Two small servomotors lie across a robot's forearm, and each drives a toothed belt. I need the piece that holds such a motor and lets the fitter tension its belt. 200 a year, two per arm.

Datum: the motor's axis, x along the belt. The motor has a 40 mm square face, a 30 mm pilot 2.5 mm high, and four M3 threads on a 46 mm circle at 45°. The forearm offers a ledge level with the motor's face, with M3 threads at (±11, ±32.5). The pocket is 77 mm wide in y. Two posts, 9.4 mm across, stand at x 22.5, y ±40, on one side or the other.

The motor must shift 1.5 mm either way. Both strands together pull 76 N. The space is dry and closed. Plate and screw heads may reach 8 mm above the ledge, as the belt and its pulley run above that.

A flat plate with slots does both jobs. It is laser cut from 4 mm 6061-T6 and deburred. At 4 mm it is thicker than the motor's pilot, so only the shaft stands through.

The plate is 42 × 75 mm: just over the motor's face one way, and 1 mm clear of the pocket's walls the other. Its corners have a 7 mm radius because of the posts. A square corner would run into them, while the round one leaves 1 mm, and 0.1 mm at the end of the travel.

The motor sits in a 30.2 mm hole, with four 3.4 mm screw holes. Toward the ledge there are four slots, 3.4 mm wide with 3 mm of travel along the belt. The fitter draws the plate back until the belt is tight, then clamps the four screws. The plate is symmetrical, so one piece serves both motors.

CAD program (CadQuery, mm):

```python
"""Motor plate."""

import cadquery as cq

CLEAR = {3: 3.4, 4: 4.5, 5: 5.5, 6: 6.6, 8: 9, 10: 11}
MOTOR_WRIST_PILOT, MOTOR_WRIST_PCD = 30, 46
MOTOR_PLATE, MOTOR_PLATE_T, SLOTS, SLOT_TRAVEL = (42, 75), 4, [(x, y) for x in (-11, 11) for y in (-32.5, 32.5)], 3

plate = (
    cq.Workplane("XY")
    .box(*MOTOR_PLATE, MOTOR_PLATE_T, centered=(True, True, False))
    .edges("|Z")
    .fillet(7)
    .faces(">Z")
    .workplane(origin=(0, 0, 0))
    .hole(MOTOR_WRIST_PILOT + 0.2)
    .faces(">Z")
    .workplane(origin=(0, 0, 0))
    .polarArray(MOTOR_WRIST_PCD / 2, 45, 360, 4)
    .hole(CLEAR[3])
    .faces(">Z")
    .workplane(origin=(0, 0, 0))
    .pushPoints(SLOTS)
    .slot2D(SLOT_TRAVEL + CLEAR[3], CLEAR[3])
    .cutThruAll()
)

result = plate
```
